An angle sensor sits over the pivot of a powered leg joint, close to the wearer. It needs a cover against fingers, dust and knocks. Heights are from the joint's flat side plate, which is 4 mm of aluminium and may be drilled and tapped.

- Round the pivot stands a fixed boss, 44 mm across and 4.5 mm high. In it turns a shaft end that is 5.5 mm high.
- The sensor's board is 24 mm wide. It reaches from 8 mm on one side of the pivot to 42 mm on the other. Its screw heads end at 11.8 mm.
- A thin sleeved cable leaves at the board's far end, and is plugged in before the cover goes on.
- The cover may stand 16 mm high.
- It comes off with a hand tool for service.
- Needed: 400 a year, for indoor use.

Four hundred small shells a year don't call for a mould, so the cap is printed in PA12 powder and tumbled smooth.

Its outline wraps the two things below it: a 33 mm radius round the pivot's boss, and an 18 mm radius, 38 mm further out, round the end of the board. It is 14 mm high. The roof is 1.8 mm thick, so the inside is 12.2 mm high and clears the screw heads by 0.4 mm. The side walls are 2.2 mm, and the top edge is rounded by 3.5 mm.

Two M3 screws hold it, 27.5 mm to either side of the pivot. Their 9 mm posts merge with the wall and clear the boss by 1 mm. The heads are sunk and bear 8 mm above the plate.

The cable's opening, 8 mm wide and 9.5 mm high, is open at the lower edge. The cap therefore drops over a cable that is already plugged in. The thin cable leaves most of the opening's 72 mm² free, which would let dust in. So a block of soft foam, 10 mm wide, 10 mm high and 5 mm thick, is slit from below for the cable and glued into the opening. It is 2 mm wider and 0.5 mm higher than the opening, so it closes round the cable and presses on the plate.

The model, in FreeCAD:

```python
"""Sensor cap. Covers the pivot and its angle sensor; z runs along the pivot, away from the plate, whose face is at z = 22."""

import FreeCAD as App
import Part
from FreeCAD import Vector
from math import acos, atan2, cos, degrees, hypot, radians, sin

CLEAR = {3: 3.4, 4: 4.5, 5: 5.5, 6: 6.6, 8: 9}  # ISO 273, medium
CASE_OUT = 22
CAP_R = 33
CAP_TAIL = 38
CAP_TAIL_R = 18
CAP_OUT = 36
CAP_SCREWS = [(0, -27.5), (0, 27.5)]


def polar(r, angle, about=(0, 0)):
    return Vector(about[0] + r * cos(radians(angle)), about[1] + r * sin(radians(angle)), 0)


def egg(p, r, q, s, start, end):
    """Two circles and their outer tangents, extruded along z."""
    heading = degrees(atan2(q[1] - p[1], q[0] - p[0]))
    spread = degrees(acos((r - s) / hypot(q[0] - p[0], q[1] - p[1])))
    a, b = polar(r, heading + spread, p), polar(r, heading - spread, p)
    c, d = polar(s, heading - spread, q), polar(s, heading + spread, q)
    wire = Part.Wire([
        Part.Arc(a, polar(r, heading + 180, p), b).toShape(),
        Part.LineSegment(b, c).toShape(),
        Part.Arc(c, polar(s, heading, q), d).toShape(),
        Part.LineSegment(d, a).toShape(),
    ])
    face = Part.Face(wire).translated(Vector(0, 0, start))
    return face.extrude(Vector(0, 0, end - start))


def cylinders(spots, d, start, end):
    return [Part.makeCylinder(d / 2, end - start, Vector(x, y, start)) for x, y in spots]


part = egg((0, 0), CAP_R, (CAP_TAIL, 0), CAP_TAIL_R, CASE_OUT, CAP_OUT)
rim = [e for e in part.Edges if e.CenterOfMass.z > CAP_OUT - 0.01]
part = part.makeFillet(3.5, rim)
part = part.cut(egg((0, 0), CAP_R - 2.2, (CAP_TAIL, 0), CAP_TAIL_R - 2.2, CASE_OUT, CAP_OUT - 1.8))
part = part.fuse(cylinders(CAP_SCREWS, 9, CASE_OUT, CAP_OUT - 1.5)).removeSplitter()
part = part.cut(cylinders(CAP_SCREWS, CLEAR[3], CASE_OUT, CAP_OUT))
part = part.cut(cylinders(CAP_SCREWS, 6.2, CASE_OUT + 8, CAP_OUT))

# The cable's opening; a slit block of soft foam, 10 wide, 10 high and 5 thick, is glued into it against dust
opening = Part.makeBox(10, 8, 31.5 - CASE_OUT, Vector(CAP_TAIL + 10, -4, CASE_OUT))
corners = [e for e in opening.Edges if e.CenterOfMass.z > 31.4 and abs(e.CenterOfMass.y) > 3.9]
part = part.cut(opening.makeFillet(3, corners))

result = part.removeSplitter()
Part.show(result)
```
